It carries a suction lance on a robot's tool face, above open food, and leads the vacuum into it. Heights are from that face, toward the lance.

- Tool face: four M5 threads on a 31.5 mm circle at 45°, a 5 mm dowel at 0° standing 4 mm out, and a 20 mm recess in the middle.
- Round its 40 mm rim lies an O-ring with a middle diameter of 49 mm, standing 1 mm proud. This part must press it down all round.
- Lance: stainless 316 tube, 18 mm outside, 8 mm bore, on the axis, joined without a crevice. It loads the joint with about 2 N m in quick moves.
- Vacuum: a swivel elbow with an M5 thread 4 mm long, body 10.6 mm across, at 90° and a height of 17.
- Hot jets, foam, salt.
- 300 a year.

The O-ring sets the width. Its crown runs at 49 mm, so a hub 53 mm across, with a 0.5 mm chamfer, covers it with 1.5 mm to spare. The length of 24 mm takes the elbow at 17, whose body reaches up to 22.3.

Stainless 316 stands the washing and can be welded to the lance, which is of the same steel. In a socket, though, a weld closes the joint only from outside: the seam under the lance's end stays open to the vacuum bore, a crevice that no torch reaches. So the hub ends in a stub 18 mm across and 10 mm high, with the 8 mm bore running on through it. The lance is butted on the stub and welded through its whole 5 mm wall, with shielding gas inside. To let the weld reach the bore, the stub's end is bevelled at 30°, down to a land 1.5 mm wide. The lance's designer is asked for the same bevel, and for a length of 180 mm instead of 194, which keeps the lance's tip in its place. The hub is turned from bar, milled and drilled.

A 19.96 mm spigot, 3 long, centres it in the recess, and a 5 mm hole takes the dowel. Four 5.5 mm holes run right through for M5 screws. The 8 mm bore stops at 13, so the tool face stays shut.

The port is drilled across into this bore. A flat, cut 1.5 mm into the side, gives the elbow's body its seat, and the M5 thread is 6 mm deep. A round pocket 12 mm across leaves a gap of 0.7 mm round the body, up to 1.5 mm deep, where dirt lodges. So the flat is milled straight across, 17.6 mm wide, from a height of 6 out through the face at 24, and drains. Its step stands 5.7 mm clear of the body, and the rim over the O-ring stays whole.

The screw heads stay exposed and must be rinsed. Their holes come out inside the O-ring, where wash water would run past the ring. So the screws are set with food-grade liquid sealant, on the thread and under the head, and afresh whenever the tool has been off.

The model, in CadQuery:

```python
"""Tool hub."""

import cadquery as cq

PILOT_PLAY = 0.04
PITCH = {2: 0.4, 3: 0.5, 4: 0.7, 5: 0.8, 6: 1, 8: 1.25, 10: 1.5, 16: 1.5, 20: 1.5, 9.73: 0.907}  # M16 and M20 fine; 9.73 is G1/8
CLEAR = {2: 2.4, 3: 3.4, 4: 4.5, 5: 5.5, 6: 6.6, 8: 9, 10: 11}

FLANGE_BORE = 20
TOOL_SCREWS, TOOL_DOWEL = (5, 4, 31.5, 45), (5, 1, 31.5, 0)  # thread or pin size, count, diameter and first angle
LANCE_D = 18
STUB_L, WELD_LAND, WELD_BEVEL = 10, 1.5, 2  # the lance is butted on the stub; width of the land at the bore, and height of the bevel round it
LANCE_BORE = 8
HUB_D, HUB_L, PORT_Z, PORT_FACE, PORT_THREAD = 53, 24, 17, 1.5, 6
FLAT_Z = 6  # the elbow's flat starts here, and leaves the rim over the O-ring whole
PORT_AT = (0, HUB_D / 2 - PORT_FACE, PORT_Z)


def bolt_holes(bolts, d, depth):
    """Round cutters on a bolt circle, from the flange face up."""
    m, count, pcd, start = bolts
    return cq.Workplane("XY").polarArray(pcd / 2, start, 360, count).circle(d / 2).extrude(depth)


end = HUB_L + STUB_L
pilot = (
    cq.Workplane("XY", origin=(0, 0, -3))
    .circle((FLANGE_BORE - PILOT_PLAY) / 2)
    .extrude(3)
    .faces("<Z").edges().chamfer(0.5)
)
stub = (
    cq.Workplane("XZ")
    .polyline([(0, 0), (LANCE_D / 2, 0), (LANCE_D / 2, end - WELD_BEVEL), (LANCE_BORE / 2 + WELD_LAND, end), (0, end)])
    .close()
    .revolve(360, (0, 0, 0), (0, 1, 0))
)
hub = (
    cq.Workplane("XY")
    .circle(HUB_D / 2)
    .extrude(HUB_L)
    .faces("<Z or >Z").edges().chamfer(0.5)
    .union(pilot)
    .union(stub)
)

hub = hub.cut(cq.Workplane("XY", origin=(0, 0, end)).circle(LANCE_BORE / 2).extrude(-(end - PORT_Z + 4)))
hub = hub.cut(bolt_holes(TOOL_SCREWS, CLEAR[TOOL_SCREWS[0]], HUB_L))  # inside the O-ring, so the screws are set with sealant
hub = hub.cut(bolt_holes(TOOL_DOWEL, TOOL_DOWEL[0], 5))

flat = cq.Workplane("XY", origin=(-HUB_D / 2, HUB_D / 2 - PORT_FACE, FLAT_Z)).box(HUB_D, PORT_FACE + 1, HUB_L, centered=False)
hub = hub.cut(flat)  # the elbow's flat, open to the lance's side
hub = hub.cut(cq.Workplane("XZ", origin=PORT_AT).circle(5 / 2).extrude(PORT_THREAD))
hub = hub.cut(cq.Workplane("XZ", origin=PORT_AT).circle((5 - PITCH[5]) / 2).extrude(HUB_D / 2 - 2))

result = hub
```
